In each wheel hub of an electric tractor, the first planetary stage's carrier drives the centre gear of the second. Design that gear; forty a year.

Axial places are from the face of the fixed carrier:
- A needle bearing with a 25 mm bore, from -12 to 0, guides its inner end. A thrust washer 1 mm thick lies at 0.
- It meshes with four planets of 44 teeth, module 2, 20°, profile shift -0.3, from 1.2 to 51.2 mm. Their axes are 66 mm from the centre.
- The first stage's carrier sits on it from 64 to 81 mm. It must be held centred and driven both ways.
- A turning hexagon shaft, 18.3 mm over its corners, runs through the middle.
- Peak torque is 945 Nm, both ways.
- Runs in oil. Tooth flanks can't be ground.

The planets fix the count: 66 - 44 = 22 teeth of module 2. A shift of +0.3 matches the planets' -0.3 and thickens the teeth of this smaller gear, which mesh most often.

Each planet takes 945 / 0.022 / 4 = 10.7 kN over 50 mm of face. That calls for hard flanks, so it is 16MnCr5, turned, hobbed and case-hardened. The flanks stay as hardened; only the seats are ground.

The same teeth also drive the carrier. Hobbing runs through to the outer end, where the tips are turned down from 49.2 to 46.5 mm. The carrier has matching slots and centres on those tips, so there's no key and no second cutter.

The inner end is a 24.96 mm journal for the needles. It carries no torque, so the 2.5 mm of wall round the bore is enough. The bore is 20 mm and clears the shaft's corners. Between the tooth roots, 40.2 mm across, and the bore, 945 Nm makes 79 N/mm² of shear.

The part in CadQuery (millimetres):

```python
"""Slow sun, the centre gear of the second stage. The face of the fixed carrier lies at z = 385 (SLOW_AT), and z runs outward."""

import math
import cadquery as cq

MODULE = 2
SHIFT = 0.3
BACKLASH = 0.14
SLOW_SUN = 22
SLOW_AT = 385
FAST_AT = 466
THRUST = 1.2


def polar(radius, angle):
    return radius * math.cos(math.radians(angle)), radius * math.sin(math.radians(angle))


def toothed_profile(count, shift=0, backlash=BACKLASH, over=1, below=1.25, z=0):
    """Involute teeth of 20 degrees, one on +x, that reach so many modules over and below the shifted pitch circle. The root lies inside the base circle."""
    pitch, pressure = MODULE * count / 2, math.radians(20)
    base, root, tip = pitch * math.cos(pressure), pitch + (shift - below) * MODULE, pitch + (shift + over) * MODULE
    middle = (3 * base + 2 * tip) / 5
    thick = (math.pi / 2 + 2 * shift * math.tan(pressure)) * MODULE - backlash

    def involute(r):
        a = math.acos(min(1, base / r))
        return math.tan(a) - a

    def half(r):
        return math.degrees(thick / 2 / pitch + involute(pitch) - involute(r))

    profile = cq.Workplane("XY", origin=(0, 0, z)).moveTo(*polar(root, half(root) - 360 / count))
    for k in range(count):
        angle = 360 * k / count
        up = [polar(r, angle - half(r)) for r in (root, base, middle, tip)]
        back = [polar(r, angle + half(r)) for r in (tip, middle, base, root)]
        profile = (
            profile.lineTo(*up[0])
            .lineTo(*up[1])
            .threePointArc(up[2], up[3])
            .lineTo(*back[0])
            .threePointArc(back[1], back[2])
            .lineTo(*back[3])
        )
    return profile.close()


def over_teeth(count, shift):
    return MODULE * (count + 2 + 2 * shift)


FAST_SHANK = 16
SUN_RACE = 25
RACE_PLAY = 0.04
SPLINE_AT, SPLINE_D = FAST_AT - FAST_SHANK - 1, 46.5
SUN_LAND = SUN_RACE - RACE_PLAY, SLOW_AT - 11.5, SLOW_AT + THRUST
BORE = 20
EDGE = 0.5


def slow_sun_blank():
    """Its outer end is turned down to a spline, which fits the planet carrier on its tips."""
    d, start, end = SUN_LAND
    land, gear, spline, bore = d / 2, over_teeth(SLOW_SUN, SHIFT) / 2, SPLINE_D / 2, BORE / 2
    return (
        cq.Workplane("XZ")
        .polyline([
            (bore + EDGE, start),
            (land - EDGE, start),
            (land, start + EDGE),
            (land, end),
            (gear - EDGE, end),
            (gear, end + EDGE),
            (gear, SPLINE_AT - EDGE),
            (gear - EDGE, SPLINE_AT),
            (spline, SPLINE_AT),
            (spline, FAST_AT - EDGE),
            (spline - EDGE, FAST_AT),
            (bore + EDGE, FAST_AT),
            (bore, FAST_AT - EDGE),
            (bore, start + EDGE),
        ])
        .close()
        .revolve(360, (0, 0), (0, 1))
    )


blank = slow_sun_blank()
teeth = toothed_profile(SLOW_SUN, SHIFT, over=1.1, z=SLOW_AT - 30).extrude(FAST_AT - SLOW_AT + 60)

result = blank.intersect(teeth)
```
